Closes the gear end of a small actuator and holds the far ends of three shafts. x from the split face; (y,z) rearward and up from the front lower corner; mm.

- Bearing 15×5 at (30,46), x=17.3–22.3, then a wave washer 14.6×12, 0.8 high.
- Bearings 13×4 at (11.6,26.3) and (36.9,16.4), x=16.3–20.3; their gears, 34.4 and 21.6 across, x=2.4–7.4.
- Sector on the first axis, 38 across, x=10.5–16; at home it spans 55° to 245°, counted from rearward toward up, and it swings from −8° to +86°; tooth force 333 N.
- Its rubber stop, 9×5×5, at (42.3,52.6).
- Switch bracket against x=8.8: 2 mm pins (31.3,70.7), (35.3,70.4); M2 screws (57,49.3), (57,54.3).
- Motor screws, 5.7 mm heads, driven from outside: (41.6,29.8), (60.7,29.2), (50.7,13).
- Dowels 3 mm: (13,4.5), (44.5,4.5).
- M3 frame screws: (4,4.3), (5.8,49.3), (56.5,42.5), through from outside; (52,4.5), from the split face, threaded in here.
- Lead clip, M3: (5.3,40.7).
- Host, M3 from below: x=12, y=8.5 and 43.5.
- Light; 200 yearly.

Three bearing seats must line up with two dowels, so all are cut from the split face. The part is milled from 7075-T6 plate, which keeps it light, and is nickel plated.

The bay is 16.8 mm deep and clears the sector by 0.8 mm. The end wall finishes at x=21, but the cam shaft's seat needs 23.1 mm for bearing and washer. A 20 mm boss therefore carries it out to 24.1. A 12 mm hole behind the seat leaves a ledge for the washer.

The larger gear reaches 5.6 mm in front of the frame, so the front has a window. Round both gears the bay leaves at least 0.8 mm.

The bracket's pins sit above the sector. A lug rises to z=73.5 to hold them, arched underneath at 22 mm radius, 3 mm clear of the teeth.

Three 6.5 mm holes let the motor's screws and a key through, with the sector at home: at full stroke its teeth block the screw at (41.6,29.8). A 5 mm post carries the rubber stop.

The model, in build123d:

```python
"""Gear body.

Drawn from the split face with Z along the brief's x, X along its y and Y along its z.
The X_ constants and FOOT_X count from a plane 27 mm before the split face.
"""

import math
from build123d import *

def polar(radius, angle, centre=(0, 0)):
    return centre[0] + radius * math.cos(math.radians(angle)), centre[1] + radius * math.sin(math.radians(angle))


def direction(a, b):
    return math.degrees(math.atan2(b[1] - a[1], b[0] - a[0]))


def meeting(a, to_a, b, to_b):
    """The point at these distances from a and b, to the left of the way from a to b."""
    span = math.dist(a, b)
    return polar(to_a, direction(a, b) + math.degrees(math.acos((to_a**2 + span**2 - to_b**2) / (2 * to_a * span))), a)


FINE_M, COARSE_M = 0.4, 1
MOTOR_TEETH, IDLER_TEETH = 28, 52
FINE_TEETH, PINION_TEETH, SECTOR_TEETH = 84, 18, 36  # the sector's as a whole wheel
MOTOR_AXIS = (51, 24)
CAM_AXIS = (30, 46)
PINION_AXIS = polar(COARSE_M * (PINION_TEETH + SECTOR_TEETH) / 2, 227, CAM_AXIS)
IDLER_AXIS = meeting(MOTOR_AXIS, FINE_M * (MOTOR_TEETH + IDLER_TEETH) / 2, PINION_AXIS, FINE_M * (IDLER_TEETH + FINE_TEETH) / 2)
OVERRUN = 8
EDGE = 0.3
SLIP = 0.02
END_PLAY = 0.1
CORNER = 3.2
M2, M3 = 2, 3
M2_CLEAR, M3_CLEAR = 2.2, 3.4
TAP_DRILL = {M2: 1.6, M3: 2.5}
TAP_RUN_OUT = 1.5  # drilled beyond a blind thread
DOWEL_D = 3
REAM_STOCK, REAM_RUN_OUT = 0.2, 0.6  # a reamed hole is drilled so much smaller, and so much deeper
BIG_D = 15
BIG_W = 5
SMALL_D = 13
SMALL_W = 4
LIP, LIP_STEP = 0.5, 0.5  # thickness and height of the shoulder behind an outer ring
BODY_L, PLATE_T, GEAR_BODY_L = 23.5, 3.5, 21
X_GEAR_BODY = BODY_L + PLATE_T
DEPTH, HEIGHT = 60.5, 55.5
FOOT_CHAMFER, FOOT_END = 1, 47
EAR_SCREW, EAR_R = (52, 4.5), 3.8
BULGE_R = 17.2  # round the motor
FLOOR_Z = 9
FRONT_SCREW, TOP_SCREW = (4, 4.3), (5.8, 49.3)
REAR_SCREW = (56.5, 42.5)
FRAME_DOWELS = [(13, 4.5), (44.5, 4.5)]
DOWEL_SINK = 3.5  # depth of the dowels' holes
FRAME_THREAD = 6.5
FOOT_X, FOOT_Y, FOOT_THREAD = (14, 39), (8.5, 43.5), 5  # M3 for the host; this part has the two at the second x
WIRE_HOLE = 1.6  # for locking wire
GEAR_BAY, WINDOW_L, NOOK_DEPTH, LUG_START = 16.8, 18, 19.3, 8.8
FRONT_WALL, BAR_DEPTH, BAR_Z = 4, 8.7, (46, 52.7)
WINDOW_CHAMFER_X, WINDOW_CHAMFER_Z = 8.2, 18.6
END_TOP, END_CHAMFER, END_NOOK_Y, END_NOOK_HOLE = 57.5, 4.5, 13, (7, 55.2)
LUG_CENTRE, LUG_R, LUG_FOOT, LUG_UNDER_R = (33.3, 68), 5.5, 10.3, 22
BOSS_R = 10  # round the pinion's bearing and the cam shaft's
GEAR_GAP = 0.8  # round the tips of the fine gears
MOTOR_ROOM_R, INNER_REAR_Y, WIRE_WAY_Z = 15, 52.5, 47
SCREW_SEAT, NOTCH, COUNTERBORE = 16.3, 8.5, 6
CLIP_SCREW = (5.3, 40.7)
ACCESS_D = 6.5  # through the far wall to the motor's screws
BRACKET_SCREWS, SPOT_FACE_D, SPOT_FACE = [(57, 49.3), (57, 54.3)], 4.2, 0.3
BRACKET_PINS, BRACKET_PIN_D, BRACKET_PIN_L = [(31.3, 70.7), (35.3, 70.4)], 2, 8  # bonded in the thin rim of the lug; the bracket slips over them
BRACKET_PIN_HOLE = BRACKET_PIN_D + SLIP
X_SHOULDER = LIP + BIG_W
LOCK_L = 6.7
X_CRANK = X_SHOULDER + END_PLAY + LOCK_L
CRANK_L = 9.7
SHAFT_COLLAR_L = 1.5
X_STROKE_CAM = X_CRANK + CRANK_L + SHAFT_COLLAR_L
STROKE_CAM_L = 4.8
HOME_CAM_L = 9.2
SECTOR_W = 5.5
X_HOME_CAM = X_STROKE_CAM + STROKE_CAM_L
X_SECTOR = X_HOME_CAM + HOME_CAM_L
SPACER_L = 1.2
X_FAR_BEARING = X_SECTOR + SECTOR_W + SPACER_L + END_PLAY
WAVE_BORE = 12
WAVE_H = 0.8
FAR_SEAT = X_FAR_BEARING + BIG_W + WAVE_H - X_GEAR_BODY
FAR_BOSS_L = FAR_SEAT + 1
SECTOR_ARC = (55, 245)
BUFFER_D = 9
BUFFER_BORE = 5
BUFFER_L = 5
BUFFER_R = 14
BUFFER_AXIS = polar(BUFFER_R, SECTOR_ARC[0] - OVERRUN - math.degrees(math.asin(BUFFER_D / 2 / BUFFER_R)), CAM_AXIS)
X_FINE = 29.4
FINE_L = 8
PINION_W, SMALL_NECK_L = 5.6, 0.3
X_PINION = X_FINE + FINE_L
X_SMALL_FAR = X_PINION + PINION_W + SMALL_NECK_L
SMALL_SEAT = X_SMALL_FAR + SMALL_W + 2 * END_PLAY - X_GEAR_BODY
BRACKET_T = 2
MOTOR_PCD = 22
MOTOR_SCREW_ANGLES = [direction(MOTOR_AXIS, IDLER_AXIS) + 60 + 120 * n for n in range(3)]  # clear of the idler
MOTOR_SCREWS = [polar(MOTOR_PCD / 2, angle, MOTOR_AXIS) for angle in MOTOR_SCREW_ANGLES]


def rounded(*corners):
    """A polygon through corners (x, y), or (x, y, radius) where it is rounded."""
    with BuildSketch() as face:
        Polygon(*[corner[:2] for corner in corners], align=None)
        for x, y, radius in (corner for corner in corners if len(corner) == 3):
            fillet(face.vertices().sort_by_distance((x, y, 0))[0], radius)
    return face.sketch


def wrapped(*circles):
    """The face inside a band laid anticlockwise round circles (x, y, radius); a negative radius is a hollow."""
    runs = []
    for a, b in zip(circles, circles[1:] + circles[:1]):
        lean = (a[2] - b[2]) / math.dist(a[:2], b[:2])
        heading = direction(a, b) + math.degrees(math.asin(lean if abs(lean) < 1 - 1e-9 else round(lean)))
        runs.append((polar(a[2], heading - 90, a), polar(b[2], heading - 90, b), heading))
    with BuildSketch() as face:
        with BuildLine():
            for (start, end, heading), (onward, _, _) in zip(runs, runs[1:] + runs[:1]):
                if math.dist(start, end) > 1e-6:
                    Line(start, end)
                if math.dist(end, onward) > 1e-6:
                    TangentArc(end, onward, tangent=polar(1, heading))
        make_face()
    return face.sketch


def nearest(builder, *points):
    return [builder.vertices().sort_by_distance((*point, 0))[0] for point in points]


def tip_d(module, teeth):
    return module * (teeth + 2)


def frame_face(*top):
    """The outline that the three parts of the frame share, closed by its own top, from the rear to the front."""
    ear_y, ear_z = EAR_SCREW[0] + EAR_R, EAR_SCREW[1] - EAR_R
    with BuildSketch() as face:
        add(rounded((0, FOOT_CHAMFER), (FOOT_CHAMFER, 0), (FOOT_END, 0), (FOOT_END + 1, ear_z, CORNER), (ear_y, ear_z, EAR_R),
                    (ear_y, MOTOR_AXIS[1]), (DEPTH, MOTOR_AXIS[1]), *top))
        with Locations(MOTOR_AXIS):
            Circle(BULGE_R)
        fillet(nearest(face, (ear_y, FLOOR_Z - 1), (DEPTH, MOTOR_AXIS[1] + BULGE_R - 3)), CORNER)
    return face.sketch


def pilot(d):
    """The drill that goes before a reamer."""
    return round(d - REAM_STOCK, 1)


def drill_point(d):
    return d / 2 / math.tan(math.radians(59))


def blind_hole(d, depth, drill, beyond):
    """A tapped or reamed hole that ends in its drill's point."""
    Hole(d / 2, depth)
    Hole(drill / 2, depth + beyond)
    with Locations((0, 0, -depth - beyond - drill_point(drill))):
        Cone(0, drill / 2, drill_point(drill), align=(Align.CENTER, Align.CENTER, Align.MIN), mode=Mode.SUBTRACT)


def tapped_hole(size, depth):
    blind_hole(size, depth, TAP_DRILL[size], TAP_RUN_OUT)


def reamed_hole(d, depth):
    blind_hole(d, depth, pilot(d), REAM_RUN_OUT)


def seat(d, depth, edge=EDGE):
    """A bearing's or a pin's hole with its lead-in."""
    CounterSinkHole(d / 2, d / 2 + edge, depth, 90)


def up(z, *points):
    """Places on a face that looks along +Z."""
    return Locations(*[(*point, z) for point in points])


def down(z, *points):
    return Locations(*[Location((*point, z), (180, 0, 0)) for point in points])


def under(*points):
    """Places (Z, X) in the underside of a part of the frame."""
    return Locations(*[Location((y, 0, x), (90, 0, 0)) for x, y in points])


def lug_face():
    """The tower of the end wall, whose top is the lug."""
    return wrapped((LUG_CENTRE[0] - LUG_FOOT, END_TOP, 0), (LUG_CENTRE[0] + LUG_FOOT, END_TOP, 0), (*LUG_CENTRE, LUG_R))


sky = LUG_CENTRE[1] + 2 * LUG_R
with BuildPart() as body:
    with BuildSketch() as wall:
        add(frame_face((DEPTH, END_TOP, 1.5), (END_CHAMFER, END_TOP), (0, BAR_Z[1])))
        add(lug_face())
        fillet(nearest(wall, *[(LUG_CENTRE[0] + side * LUG_FOOT, END_TOP) for side in (-1, 1)]), CORNER)
    extrude(amount=GEAR_BODY_L)
    # gear bay: open at the window and on top, where the lug bridges the sector
    with BuildSketch() as bay:
        add(rounded((FRONT_WALL, FLOOR_Z, CORNER), (MOTOR_AXIS[0], FLOOR_Z), (INNER_REAR_Y, MOTOR_AXIS[1]), (INNER_REAR_Y, sky), (-1, sky), (-1, BAR_Z[1]),
                    (BAR_DEPTH, BAR_Z[1]), (BAR_DEPTH, BAR_Z[0]), (-1, BAR_Z[0]), (-1, WINDOW_CHAMFER_Z), (FRONT_WALL, WINDOW_CHAMFER_Z)))
        with Locations(MOTOR_AXIS):
            Circle(MOTOR_ROOM_R)
    extrude(amount=GEAR_BAY, mode=Mode.SUBTRACT)
    with BuildSketch(Plane.XY.offset(LUG_START)):
        add(lug_face())
        with Locations(CAM_AXIS):
            Circle(LUG_UNDER_R, mode=Mode.SUBTRACT)
    extrude(amount=GEAR_BAY - LUG_START)
    with down(GEAR_BAY, BUFFER_AXIS):
        Cylinder(BUFFER_BORE / 2, BUFFER_L, align=(Align.CENTER, Align.CENTER, Align.MIN))
    chamfer(body.edges().filter_by(GeomType.CIRCLE).sort_by_distance((*BUFFER_AXIS, GEAR_BAY - BUFFER_L))[0], EDGE)
    # room for the fine gears, and the way out for the switch wires
    with BuildSketch():
        with Locations(PINION_AXIS):
            Circle(tip_d(FINE_M, FINE_TEETH) / 2 + GEAR_GAP)
        with Locations(IDLER_AXIS):
            Circle(tip_d(FINE_M, IDLER_TEETH) / 2 + GEAR_GAP)
        with Locations((0, FLOOR_Z)):
            Rectangle(PINION_AXIS[0], WINDOW_CHAMFER_Z, align=Align.MIN)
    extrude(amount=WINDOW_CHAMFER_X, mode=Mode.SUBTRACT)
    with BuildSketch():
        with Locations((INNER_REAR_Y, WIRE_WAY_Z)):
            Rectangle(DEPTH, HEIGHT, align=Align.MIN)
    extrude(amount=LUG_START, mode=Mode.SUBTRACT)
    # the window's slanted corner, and its recess round the boss of the pinion's bearing
    with BuildSketch(Plane((0, 0, 0), (0, 1, 0), (1, 0, 0))):
        Polygon((FLOOR_Z, WINDOW_CHAMFER_X), (WINDOW_CHAMFER_Z, WINDOW_CHAMFER_X), (WINDOW_CHAMFER_Z, GEAR_BAY), (FLOOR_Z + GEAR_BAY - WINDOW_CHAMFER_X, GEAR_BAY), align=None)
    extrude(amount=FRONT_WALL + CORNER, mode=Mode.SUBTRACT)
    with BuildSketch(Plane.XY.offset(GEAR_BAY)) as recess:
        add(rounded((-5, WINDOW_CHAMFER_Z), (PINION_AXIS[0], WINDOW_CHAMFER_Z), (PINION_AXIS[0], BAR_Z[0], CORNER), (-5, BAR_Z[0])))
        with Locations(PINION_AXIS):
            Circle(BOSS_R, mode=Mode.SUBTRACT)
        fillet(nearest(recess, (PINION_AXIS[0], PINION_AXIS[1] + BOSS_R), (FRONT_WALL + 1, WINDOW_CHAMFER_Z)), CORNER)
    extrude(amount=WINDOW_L - GEAR_BAY, mode=Mode.SUBTRACT)
    # nook in the top corner
    with BuildSketch(Plane.XY.offset(GEAR_BAY)):
        add(rounded((-1, BAR_Z[1]), (END_NOOK_Y, BAR_Z[1], CORNER), (END_NOOK_Y, sky), (-1, sky)))
    extrude(amount=NOOK_DEPTH - GEAR_BAY, mode=Mode.SUBTRACT)
    # far side: the notch for the front screw, and the cam shaft's boss
    with BuildSketch(Plane.XY.offset(GEAR_BODY_L)):
        with Locations(CAM_AXIS):
            Circle(BOSS_R)
    extrude(amount=FAR_BOSS_L - GEAR_BODY_L)
    with BuildSketch(Plane.XY.offset(SCREW_SEAT)):
        add(rounded((-1, -1), (NOTCH, -1), (NOTCH, NOTCH, CORNER), (-1, NOTCH)))
    extrude(amount=GEAR_BODY_L, mode=Mode.SUBTRACT)
    with down(GEAR_BAY, CAM_AXIS):
        seat(BIG_D, FAR_SEAT - GEAR_BAY)
        Hole(WAVE_BORE / 2, FAR_BOSS_L)
    with down(GEAR_BAY, PINION_AXIS, IDLER_AXIS):
        seat(SMALL_D, SMALL_SEAT - GEAR_BAY)
        Hole(SMALL_D / 2 - LIP_STEP, GEAR_BODY_L)
    with up(GEAR_BODY_L, FRONT_SCREW, TOP_SCREW, REAR_SCREW):
        Hole(M3_CLEAR / 2, GEAR_BODY_L)
    with up(GEAR_BODY_L, REAR_SCREW):
        Hole(COUNTERBORE / 2, GEAR_BODY_L - SCREW_SEAT)
    with up(GEAR_BODY_L, *BRACKET_SCREWS):
        CounterBoreHole(M2_CLEAR / 2, SPOT_FACE_D / 2, SPOT_FACE, GEAR_BODY_L - LUG_START)
    for places, d in ((MOTOR_SCREWS, ACCESS_D), ([CLIP_SCREW], M3), ([END_NOOK_HOLE], WIRE_HOLE)):
        with up(GEAR_BODY_L, *places):
            Hole(d / 2, GEAR_BODY_L - LUG_START)
    with down(0, EAR_SCREW):
        tapped_hole(M3, FRAME_THREAD)
    with down(0, *FRAME_DOWELS):
        seat(DOWEL_D + SLIP, 1)
        reamed_hole(DOWEL_D + SLIP, DOWEL_SINK)
    with down(LUG_START, *BRACKET_PINS):
        seat(BRACKET_PIN_HOLE, 1)
        reamed_hole(BRACKET_PIN_HOLE, BRACKET_PIN_L - BRACKET_T)
    with under(*[(FOOT_X[1] - X_GEAR_BODY, y) for y in FOOT_Y]):
        tapped_hole(M3, FOOT_THREAD)

result = body.part
```
